- Job: the live face through which a robotic mower takes 2 A at 29.4 V from its charging station. A sprung station contact presses on it at each docking.
- Seat: a convex cylinder of 150 mm radius about a nearly upright axis, on the plastic bumper. Measured from its centre it is free for 38 mm to each side and 12 mm up and down.
- Electrical connection: from behind, through a 7 mm hole at the seat's centre.
- Docking error to cover: 20 mm to each side and 5 mm up or down.
- Load: up to 140 N, if the mower drives hard against the station.
- Environment: rain, dew, wet grass and sand, all season, with voltage on the face while docked.
- Number: 8,000 a year.

The face has to stay clean and conductive in wet grass, and be long enough for a mower that docks askew. Stainless 304 resists rust there, but corrosion of the positive face under voltage is to be tested. Its poor conductivity hardly matters: 31 mm of a 19 × 0.91 mm strip has 1.3 milliohms, which costs 3 mV at 2 A.

I cut it by laser from 0.91 mm sheet and roll it to an inner radius of 150 mm, so that it lies on its seat over the whole area. The seat then carries the 140 N, and the sheet needs no stiffness of its own.

At 62 × 19 mm it leaves 11 mm beyond the sideways docking error and 4.5 mm beyond the vertical one. Corners of 2.5 mm radius leave no sharp point for hands or grass. The face has no hole, so the station's contact slides over an unbroken surface, and the connection can be welded on behind.

CAD program (CadQuery, mm):

```python
"""Charging contact. Its origin is the seat's centre; z points outward from the seat, and y up along it."""

import cadquery as cq

PAD_R = 150
CONTACT_L, CONTACT_H, CONTACT_T, CONTACT_CORNER = 62, 19, 0.91, 2.5

outline = cq.Workplane("XY").box(CONTACT_L, CONTACT_H, 20).edges("|Z").fillet(CONTACT_CORNER)

contact = (
    cq.Workplane("XZ", origin=(0, 0, -PAD_R))
    .circle(PAD_R + CONTACT_T)
    .circle(PAD_R)
    .extrude(CONTACT_H, both=True)
    .intersect(outline)
)

result = contact
```
